- The joint face between a figure's shoulder bar and its removable, rigid arm. One design should serve left and right.
- Datum: centre of the outer face; the shoulder's axis is horizontal.
- Bar: 30 square, corner radius 4, sides plumb. It comes from inside and ends 1 short of the datum face.
- Arm: hangs 4.5° behind plumb. Its flange is 69 across and 6 thick, with four 6.6 holes on a 54 circle at 45° to the arm's line, for M6 x 12 screws.
- A 6 mm dowel sets the arm's angle. It stands 27 from the axis, on the arm's line, on the side away from the arm.
- Cables pass through the middle.
- The dress leaves an opening 72 across and 10 deep.
- Load: 35 N m about the axis, with 220 N down acting 48 outside the face.
- Quantity: 80 a year.

The arm's lean has to come from somewhere. I put it in the flange: its square hole, 30.3, is turned by 4.5° against the line of the dowel. The bar then clocks the flange before welding, but only roughly: the play of 0.15 a side, on flats that reach 11 from their middle, lets it turn by 0.15 / 11 = 0.014, or 0.8°, either way. At the wrist, 435 from the shoulder's axis, that is 6. So a welding jig must hold both flanges at the same angle, by their threads and dowel holes.

The rest of the pattern is symmetrical about the arm's line, and the holes run right through. Turned over, the same piece fits the other shoulder.

It is a disc 70 across and 8 thick in S235. The M6 screws leave 6 of their length for it, one diameter of thread. Just over 4 of steel remains between the square's corners and the threads. Under 35 N m each screw would see 35 / (4 × 0.027) = 324 N across it, which is little for M6.

Laser cutting gives outline and square hole in one cut. The four threads and the reamed dowel hole follow.

The part in FreeCAD (millimetres):

```python
"""Shoulder flange. Its square hole clocks it on the bar to the arm's lean; it is turned over for the right side.

Drawn for the left shoulder: x points down the arm, z outward. The inner face is at z = 0, the outer face, the brief's datum, at z = 8."""

import math
import FreeCAD as App
import Part
from FreeCAD import Vector

UPPER_LEAN = 4.5
WELD_PLAY = 0.3
PIN_PRESS = 0.02
BAR_W = 30
BAR_R = 4
FLANGE_D = 70
FLANGE_T = 8
FLANGE_CIRCLE = 54
DOWEL_D = 6


def sin(degrees):
    return math.sin(math.radians(degrees))


def cos(degrees):
    return math.cos(math.radians(degrees))


def polar(r, angles):
    return [(r * cos(a), r * sin(a)) for a in angles]


DIAGONALS = (45, 135, 225, 315)
FLANGE_SCREWS, FLANGE_DOWEL = polar(FLANGE_CIRCLE / 2, DIAGONALS), (-FLANGE_CIRCLE / 2, 0)

flange = Part.makeCylinder(FLANGE_D / 2, FLANGE_T)

side = BAR_W + WELD_PLAY
bar_hole = Part.makeBox(side, side, FLANGE_T, Vector(-side / 2, -side / 2, 0))
corners = [e for e in bar_hole.Edges if e.BoundBox.ZLength > FLANGE_T / 2]
bar_hole = bar_hole.makeFillet(BAR_R, corners)
bar_hole.rotate(Vector(0, 0, 0), Vector(0, 0, 1), -UPPER_LEAN)

holes = [Part.makeCylinder(6 / 2, FLANGE_T, Vector(x, y, 0)) for x, y in FLANGE_SCREWS]
holes.append(Part.makeCylinder((DOWEL_D - PIN_PRESS) / 2, FLANGE_T, Vector(*FLANGE_DOWEL, 0)))  # reamed for the dowel

result = flange.cut([bar_hole] + holes)
Part.show(result)
```
